A laser head's focus slide needs one block to join guide, screw nut and head; z = 0 is the nut flange's top on the upright screw's axis, y points back to the column's face at y = 17. The guide carriage (30 wide, z = -9.65 to 29.65) has its face at y = 7.5 and M3 threads, 3 deep, at x = ±10.5, z = 4 and 16; the nut, 14 across and 20.5 tall, needs 0.5 mm of float and M3 threads at x = ±15; the head bolts to y = -24 with M4 at x = ±9, z = 26 and 47. At the top of travel a bearing block, reaching forward to y = -15, is met at z = 30, and a switch in the column faces x = -23, z = 17; at the bottom the slide must land on a lower block before its carriage does. Loads: 133 N of thrust, and 100 N rearward on the head at z = -73.5.

Guide, nut and head must stay in line, so one milled aluminium block, 58 mm wide and 30 mm high, holds all three. A seat in its back takes the carriage, and a 15 mm slot gives the nut its 0.5 mm of float until its screws are tightened.

The upper head screws lie above the point where the bearing block stops the slide. A 6 mm flange carries them up in front of it, with 3 mm to spare. The hand's push puts about 120 N on that screw row, 17 mm above the flange's root: 2,040 N mm over 348 mm³, or 6 MPa.

The guide screws are sunk 14 mm, so M3 x 20 reaches 2.5 mm into the carriage. A notch lowers the back's edge to z = 20, and the switch trips 3 mm before the stop instead of 13. Below, a 4 mm pin stands 10 mm proud and lands 0.35 mm before the carriage.

CAD program (build123d, mm):

```python
"""Nut block."""

import itertools
from typing import NamedTuple
from build123d import *

SIDES = {"+X": (1, 0, 0), "-X": (-1, 0, 0), "+Y": (0, 1, 0), "-Y": (0, -1, 0), "+Z": (0, 0, 1), "-Z": (0, 0, -1)}
PITCH = {3: 0.5, 4: 0.7, 5: 0.8, 6: 1.0, 8: 1.25}
TAP_DRILL = {3: 2.5, 4: 3.3, 5: 4.2, 6: 5.0, 8: 6.8}
CLEARANCE = {3: 3.4, 4: 4.5, 5: 5.5, 6: 6.6, 8: 9.0}
COUNTERBORE = {3: 6.2, 4: 7.4, 5: 9.0, 6: 11.0, 8: 15.0}
SUNK_HEAD = 2.24  # ISO 10642 head over thread diameter
DRILL_POINT = 0.3  # height of a 118 degree point over its diameter
SLIP = 0.02  # play of a slip fit


class Zone(NamedTuple):
    """A block or pocket by its limits, with corner radius r round the axis `along`."""
    x: tuple
    y: tuple
    z: tuple
    r: float = 0
    along: str = "Z"


class Holes(NamedTuple):
    """Like holes whose mouths look toward `side`. kind: tap, clear, cbore, csink, ream, seat or plain."""
    kind: str
    size: float
    side: str
    mouths: list
    depth: float
    through: bool = True
    sink: float = 0


def span(width, middle=0):
    return (middle - width / 2, middle + width / 2)


def grid(*values):
    """Every point that the given x, y and z values (one or several of each) make."""
    return list(itertools.product(*(v if isinstance(v, (tuple, list)) else (v,) for v in values)))


def prism(zone, mode=Mode.ADD):
    """Sketches a zone's rectangle and extrudes it in the part that is being built."""
    plane, u, v, w = {"Z": (Plane.XY, zone.x, zone.y, zone.z), "X": (Plane.YZ, zone.y, zone.z, zone.x), "Y": (Plane.ZX, zone.z, zone.x, zone.y)}[zone.along]
    with BuildSketch(plane.offset(w[0])) as sketch:
        with Locations((sum(u) / 2, sum(v) / 2)):
            if zone.r:
                RectangleRounded(u[1] - u[0], v[1] - v[0], zone.r)
            else:
                Rectangle(u[1] - u[0], v[1] - v[0])
    extrude(sketch.sketch, w[1] - w[0], dir=plane.z_dir, mode=mode)


def pocket(*zones):
    for zone in zones:
        prism(zone, Mode.SUBTRACT)


def turned(profile, mode=Mode.ADD):
    """Revolves an outline of (radius, z) points about Z."""
    with BuildSketch(Plane.XZ) as sketch:
        with BuildLine():
            Polyline(*profile, close=True)
        make_face()
    revolve(sketch.sketch, Axis.Z, mode=mode)


def hole_profile(holes):
    """Half the section of one hole, as (radius, depth) from its mouth down."""
    size, depth, r = holes.size, holes.depth, holes.size / 2
    if holes.kind == "tap" and not holes.through:
        core, drilled = TAP_DRILL[size], depth + 2 * PITCH[size]
        return [(r, 0), (r, depth), (core / 2, depth), (core / 2, drilled), (0, drilled + DRILL_POINT * core)]
    if holes.kind in ("ream", "seat"):
        mouth = [(r + holes.sink, 0), (r, holes.sink), (r, depth)]
        if holes.through or holes.kind == "seat":
            return [*mouth, (0, depth)]
        pilot = round(size - 0.2, 1)
        return [*mouth, (pilot / 2, depth), (pilot / 2, depth + 1), (0, depth + 1 + DRILL_POINT * pilot)]
    if holes.kind in ("clear", "cbore", "csink"):
        r = CLEARANCE[size] / 2
    head = {"cbore": lambda: [(COUNTERBORE[size] / 2, 0), (COUNTERBORE[size] / 2, holes.sink), (r, holes.sink)],
            "csink": lambda: [(SUNK_HEAD * size / 2, 0), (r, SUNK_HEAD * size / 2 - r)]}.get(holes.kind, lambda: [(r, 0)])()
    return [*head, (r, depth), (0, depth)]


def mouths(holes, down=0):
    """A place at each mouth, `down` inside it, with Z pointing out of the hole."""
    way = Vector(SIDES[holes.side])
    return [Plane(Vector(at) - way * down, z_dir=way).location for at in holes.mouths]


def drill(*groups):
    """Cuts groups of holes in the part that is being built."""
    for holes in groups:
        with BuildPart(mode=Mode.PRIVATE) as tool:
            turned([(0, 0), *((r, -depth) for r, depth in hole_profile(holes))])
        with Locations(*mouths(holes)):
            add(tool.part, mode=Mode.SUBTRACT)


def tapped(size, side, at, depth, through=False):
    return Holes("tap", size, side, at, depth, through)


def counterbored(size, side, at, depth, sink=None):
    return Holes("cbore", size, side, at, depth, sink=sink or size + 0.5)


def dowelled(side, at, depth, through=True, d=None):
    """Dowels are pressed into the blind holes and slip through the others."""
    return Holes("ream", (d or DOWEL_D) + (SLIP if through else -SLIP), side, at, depth, through, 0.3)


DOWEL_D = 4
SUPPORT_AXIS = 17
SLIDE_W = 60
UPRIGHT = Zone(span(SLIDE_W), (-13, 0), (0, 188))
SCREW_Y = UPRIGHT.y[0] - SUPPORT_AXIS
Z_GUIDE_H = 12
Z_CARRIAGE_W = 30
Z_CARRIAGE_ACROSS = span(21)
Z_CARRIAGE_ALONG = span(12)
Z_RAIL_Y = UPRIGHT.y[0] + 2.5
NUT_BLOCK = Zone(span(58), (-24, SUPPORT_AXIS - 1), (0, 30))  # origin on the screw's axis
NUT_BLOCK_FLANGE = Zone(NUT_BLOCK.x, (NUT_BLOCK.y[0], NUT_BLOCK.y[0] + 6), (NUT_BLOCK.z[1], 54))
NUT_D = 14
NUT_SCREWS_X = span(30)
NUT_FLOAT = 0.5
NUT_BLOCK_RELIEF = Zone(span(Z_CARRIAGE_W + 0.4), (Z_RAIL_Y - Z_GUIDE_H - SCREW_Y, NUT_BLOCK.y[1]), NUT_BLOCK.z)
NUT_SLOT = Zone(span(NUT_D + 2 * NUT_FLOAT), (-NUT_D / 2 - NUT_FLOAT, NUT_BLOCK_RELIEF.y[0]), NUT_BLOCK.z)
NUT_BLOCK_NOTCH = Zone((NUT_BLOCK.x[0], NUT_BLOCK_RELIEF.x[0]), NUT_BLOCK_RELIEF.y, (20, NUT_BLOCK.z[1]))  # its floor passes the Z switch 3 before the stop
Z_CARRIAGE_AT, STOP_PIN_L, STOP_PIN_PROUD = 10, 16, 10  # the pin lands on the floating support before the carriage does
HEAD_SCREWS_X, HEAD_SCREWS_H = span(18), (26, 47)
GUIDE_SCREW_HOLES = counterbored(3, "-Y", grid(Z_CARRIAGE_ACROSS, NUT_BLOCK.y[0], [Z_CARRIAGE_AT + v for v in Z_CARRIAGE_ALONG]), NUT_BLOCK_RELIEF.y[0] - NUT_BLOCK.y[0], 14)
STOP_PIN_HOLE = dowelled("-Z", [(-22, 10, 0)], STOP_PIN_L - STOP_PIN_PROUD, False)
NUT_BLOCK_HOLES = (GUIDE_SCREW_HOLES, STOP_PIN_HOLE, tapped(3, "-Z", grid(NUT_SCREWS_X, 0, 0), 7.5),
                   tapped(4, "-Y", grid(HEAD_SCREWS_X, NUT_BLOCK.y[0], HEAD_SCREWS_H[0]), 8), tapped(4, "-Y", grid(HEAD_SCREWS_X, NUT_BLOCK.y[0], HEAD_SCREWS_H[1]), 6, True))

with BuildPart() as block:
    prism(NUT_BLOCK)
    prism(NUT_BLOCK_FLANGE)
    pocket(NUT_BLOCK_RELIEF, NUT_SLOT, NUT_BLOCK_NOTCH)
    drill(*NUT_BLOCK_HOLES)

result = block.part
```
